A hub-motor wheel on a cargo carrier has a fixed axle, which must be held to the underside of a suspension beam without turning.

Datum: the axle's axis, under the beam's centreline.
- Axle: 17 mm round with two horizontal flats 14 mm apart. Its shoulder stops 22.5 mm outboard of the centreline.
- Beam: 40 mm square steel tube, with its underside 26 mm above the axis.
- A separate flat cap closes the joint from below, so that the wheel can be dropped out with hand tools.
- Torque on the axle is 30 N m at peak, in both directions. The wheel carries 620 N, 63 mm outboard.
- A 20 mm polyurethane buffer presses down with up to 440 N, 51 mm ahead of the axis; its face is 4 mm above the axis. The lever that carries it lies 16 mm above the axis, from 39 mm ahead.
- 400 a year.

The flats have to be gripped, not just located, because any play would hammer loose under reversing torque. So the slot is 13 mm deep for 14 mm flats: the axle stands 1 mm proud and the cap clamps it. Four M8 screws at 8 N m give about 20 kN. The flats are 9.6 mm wide, so each of the two holds 20 kN x 9.6 / 6 = 32 N m before an edge unloads, and one alone would bear the peak of 30.

The block is milled from S235 bar, which welds to the beam. It is 60 x 45 x 32 mm; the 45 mm width puts its outer face against the axle's shoulder. The slot is 17.1 mm wide. The screws stand 36 x 22 mm apart, which leaves over 5 mm of steel beside the slot. Slot, holes and threads are all cut from the underside in one set-up.

A toe 35 mm long and 10 mm thick reaches forward under the buffer, low enough to clear the lever. At its root it sees 440 x 21 / 750 = 12 MPa.

The part in build123d (millimetres):

```python
"""Axle block. The origin is on its underside, 6 mm below the axle's axis and under the beam's centreline; x points ahead and z up."""

from build123d import *

TAP_DRILL = {4: 3.3, 5: 4.2, 6: 5.0, 8: 6.8, 10: 8.5}
CASTER_H = 101
CASTER_PLATE = (56, 80, 4)
CASTER_PAD = (*CASTER_PLATE[:2], 10)
PAD_TOP = CASTER_H + CASTER_PAD[2]
WHEEL_D = 170
AXLE_Z = WHEEL_D / 2
AXLE_D = 17
AXLE_FLATS = 14
BUFFER = (20, 12)
SLOT_PLAY = 0.1
CLAMP_GAP = 1
CLAMP_HOLES = (36, 22)
CLAMP_TAP = 18
BLOCK_Z = AXLE_Z - AXLE_FLATS / 2 + CLAMP_GAP
BLOCK = (60, 45, PAD_TOP - BLOCK_Z)
TOE = (35, CASTER_H - BUFFER[1] - BLOCK_Z)  # how far it reaches forward from the block, and its height
ON_BASE = (Align.CENTER, Align.CENTER, Align.MIN)
HANGING = (Align.CENTER, Align.CENTER, Align.MAX)
SIDES = (1, -1)


def grid(size, at=(0, 0)):
    """The four corners of a hole pattern."""
    return [(at[0] + i * size[0] / 2, at[1] + j * size[1] / 2) for i in SIDES for j in SIDES]


def through(d, places, plane=Plane.XY, depth=None):
    """Holes in the piece that is being built: right through, or so deep below the plane."""
    with Locations(*[plane * Pos(x, y) for x, y in places]):
        Cylinder(d / 2, depth or 2000, align=HANGING if depth else Align.CENTER, mode=Mode.SUBTRACT)


with BuildPart() as block:
    Box(*BLOCK, align=ON_BASE)
    with Locations((BLOCK[0] / 2, 0)):
        Box(TOE[0], BLOCK[1], TOE[1], align=(Align.MIN, Align.CENTER, Align.MIN))
    through(TAP_DRILL[8], grid(CLAMP_HOLES))
    through(8, grid(CLAMP_HOLES), Plane.XY.offset(CLAMP_TAP), CLAMP_TAP)
    Box(AXLE_D + SLOT_PLAY, BLOCK[1], AXLE_FLATS - CLAMP_GAP, align=ON_BASE, mode=Mode.SUBTRACT)

result = block.part
```
